All connections of a robot arm's built-in controller, apart from its network, come through one plate at the back of its foot, which must keep out dust and splashes (IP54) and take daily plugging. The plate lies in a pocket 126.6 × 46.6 mm and 3.2 mm deep, on a land with four M3 threads 116 × 34 mm apart; inside that land lies a sponge gasket, 1.5 mm thick in a recess 1 mm deep, round a window of 104 × 32 mm. It carries an M23 power inlet (20 mm body, 26 mm square flange, M2.5 screws 19.8 mm apart both ways), a lit M16 button, an M12 button, an M12 and an M8 socket, and an M12 cable gland; their nuts are 3 mm wider across flats than the thread and must pass the window, and 400 plates are needed a year.

A flat plate with round holes needs no tooling, so at 400 a year it is laser cut from 5052 sheet, drilled, countersunk and tapped in a jig, and painted.

It measures 126 × 46 × 3 mm and lies 0.2 mm below the pocket's edge. Four sunk M3 screws pull it down on the land, which sets the gasket's squeeze at a third however hard they are tightened. The 3 mm is also thick enough to tap for the inlet's M2.5 screws, so no loose nuts are needed there.

The inlet sits in the middle. The M16 button and the gland lie on one side, the sockets and the M12 button on the other. I stagger them up and down because the window is only 32 mm high. Every nut stays inside it, the tightest being the gland's, whose corner comes 0.3 mm from the window's end. Each of these holes is 0.2 mm over its nominal size.

The part in build123d (millimetres):

```python
"""Rear panel."""

import math
from typing import NamedTuple
from build123d import *

PITCH = {2: 0.4, 2.5: 0.45, 3: 0.5, 4: 0.7, 5: 0.8, 6: 1, 8: 0.5, 12: 0.75, 16: 1}
CLEAR = {2: 2.4, 2.5: 2.9, 3: 3.4, 4: 4.5, 5: 5.5, 10: 11}
SINK = 2.24  # ISO 10642 head over thread diameter
PANEL = (126, 46, 3)
PANEL_SCREWS = (116, 34)
INLET = dict(at=0, hole=20, flange=26, screws=19.8, nose=23, long=16)  # M23
SOCKETS = {"Power button": ((25, -3), 16), "Handheld socket": ((-24, 0), 12), "Service socket": ((-42, 8), 8),
           "Release button": ((-42, -7), 12), "Cable gland": ((43, 7), 12)}  # place on the panel, thread


class Holes(NamedTuple):
    """A set of like holes. Each place lies on the face, with its z pointing out of it."""

    name: str
    places: list
    d: float
    depth: float
    kind: str = "drilled"  # or "tapped", "reamed"
    through: bool = True
    head: tuple = ()  # counterbore: diameter, depth
    sink: float = 0  # countersink diameter
    point: float = 140  # the drill's angle


def corners(x, y, z=0):
    return [Pos(a * x, b * y, z) for a in (-1, 1) for b in (-1, 1)]


def ring_solid(profile):
    """A profile of (radius, z) turned about z."""
    return Solid.revolve(Face(Wire.make_polygon([(r, 0, z) for r, z in profile])), 360, Axis.Z)


def drill(holes):
    """Cuts sets of holes out of the part in hand. Blind ones end in the drill's point, under a thread two pitches deeper."""
    cutters = []
    for h in holes:
        r = h.d / 2
        mouth = [(h.head[0] / 2, 0), (h.head[0] / 2, -h.head[1]), (r, -h.head[1])] if h.head else [(h.sink / 2 + 0.1, 0.1), (r, r - h.sink / 2)] if h.sink else [(r, 0)]
        core, run_out = (r - PITCH[h.d] / 2, 2 * PITCH[h.d]) if h.kind == "tapped" else (r - 0.1, 0.7) if h.kind == "reamed" else (r, 0)
        floor = [(core, -h.depth), (core, -h.depth - run_out)] if run_out else []
        end = [(0, -h.depth)] if h.through else [*floor, (0, -h.depth - run_out - core / math.tan(math.radians(h.point / 2)))]
        cutters += [p * ring_solid([(0, mouth[0][1]), *mouth, (r, -h.depth), *end]) for p in h.places]
    add(cutters, mode=Mode.SUBTRACT)


def panel_outline():
    with BuildSketch() as outline:
        RectangleRounded(*PANEL[:2], 4)
        for at, d in [((INLET["at"], 0), INLET["hole"]), *SOCKETS.values()]:
            with Locations(at):
                Circle(d / 2 + 0.1, mode=Mode.SUBTRACT)
    return outline.sketch


def panel_holes():
    return [Holes("Panel screws", corners(PANEL_SCREWS[0] / 2, PANEL_SCREWS[1] / 2, PANEL[2]), CLEAR[3], PANEL[2], sink=SINK * 3),
            Holes("Inlet screws", [Pos(INLET["at"], 0) * p for p in corners(INLET["screws"] / 2, INLET["screws"] / 2, PANEL[2])], 2.5, PANEL[2], "tapped")]


outline = panel_outline()
thick = PANEL[2]
holes = panel_holes()

with BuildPart() as flat:
    extrude(outline, thick)
    if holes:
        drill(holes)

result = flat.part
```
